A gearmotor tips a robot's tray through a crank and a coupler. You design the crank. Zero is the shoulder on the gearbox shaft, plus away from the gearbox, mm.

- Shaft: 12 diameter, 15 long beyond the shoulder, with a 4 x 4 x 14 key standing 1.5 proud.
- Coupler pin: 6 diameter, 21 from the shaft's axis. Its press seat runs from 7 to 15; its head, 9 x 1.5, is on the gearbox side. The coupler's bush begins at 15.15.
- Screw heads on the gearbox, on a 40 circle, end at −0.75.
- One 9 diameter steel sleeve on that same circle reaches to 6.5, and its 8.5 diameter screw head to 11.5. The crank must run against it as an end stop, and clear it elsewhere in a 151° swing. The gearbox can be turned to suit.
- Torque 11 Nm rated, 15 peak; coupler force up to 860 N.
- It must not work loose along the shaft.
- 4,000 a year.

The outline is flat, so I cut it by laser from S355 plate, then ream both bores and broach the keyway. It is zinc plated.

Thickness comes from the key. At 11 Nm the key pushes with 1,830 N on 14 x 1.5 mm, or 87 MPa, and it needs the shaft's whole 15 mm to do so. The pin wants only 8 mm, so a 10 mm recess from the gearbox side sinks its head and leaves exactly that seat.

The hub's radius is 12 mm. That leaves 4.2 mm of steel outside the keyway and 3.5 mm to the stop sleeve, so the hub turns freely past it. The eye's radius is 8 mm, and straight flanks join the two. One flank is the stop face: it meets the sleeve over 6.5 mm of thickness. An M4 set screw bears on the key and keeps the crank from creeping along the shaft.

The model, in FreeCAD:

```python
"""Crank. Z = 0 is its face toward the coupler, at 15 from the shaft's shoulder, and +Z points to the gearbox."""

import FreeCAD as App
import Part
from FreeCAD import Vector
from math import acos, cos, degrees, radians, sin

CRANK_L = 21
LINK_T = 8
CRANK_T = 15
PIN_D = 6
CRANK_HUB_R = 12
EYE_R = 8
OUTPUT_D = 12
CRANK_KEY = (4, 4, 14)
CRANK_KEYWAY_TO = 7.8
PIN_RECESS_D = 10


def polar(centre, radius, angle):
    return centre + Vector(radius * cos(radians(angle)), radius * sin(radians(angle)), 0)


def link(hub_r, eye_r, length, angle=0):
    """Two round ends joined by their tangents."""
    lean = degrees(acos((hub_r - eye_r) / length))
    centre = Vector(0, 0, 0)
    eye = polar(centre, length, angle)
    hub = [polar(centre, hub_r, angle + a) for a in (lean, 180, -lean)]
    end = [polar(eye, eye_r, angle + a) for a in (-lean, 0, lean)]
    outline = Part.Wire([
        Part.Arc(*hub).toShape(),
        Part.LineSegment(hub[2], end[0]).toShape(),
        Part.Arc(*end).toShape(),
        Part.LineSegment(end[2], hub[0]).toShape(),
    ])
    return Part.Face(outline)


crank = link(CRANK_HUB_R, EYE_R, CRANK_L, 90).extrude(Vector(0, 0, CRANK_T))
crank = crank.cut(Part.makeBox(CRANK_KEYWAY_TO, CRANK_KEY[1], CRANK_T, Vector(0, -CRANK_KEY[1] / 2, 0)))
crank = crank.cut(Part.makeCylinder(PIN_D / 2, CRANK_T, Vector(0, CRANK_L, 0)))

# Shaft bore, countersunk at Z = 0
sink_r = OUTPUT_D / 2 + 0.5
crank = crank.cut(Part.makeCylinder(OUTPUT_D / 2, CRANK_T))
crank = crank.cut(Part.makeCone(sink_r, 0, sink_r))

crank = crank.cut(Part.makeCylinder(PIN_RECESS_D / 2, CRANK_T, Vector(0, CRANK_L, LINK_T)))

# Cross hole from the hub's side into the keyway
crank = crank.cut(Part.makeCylinder(2, CRANK_HUB_R, Vector(CRANK_HUB_R, 0, CRANK_T / 2), Vector(-1, 0, 0)))

result = crank.removeSplitter()
Part.show(result)
```
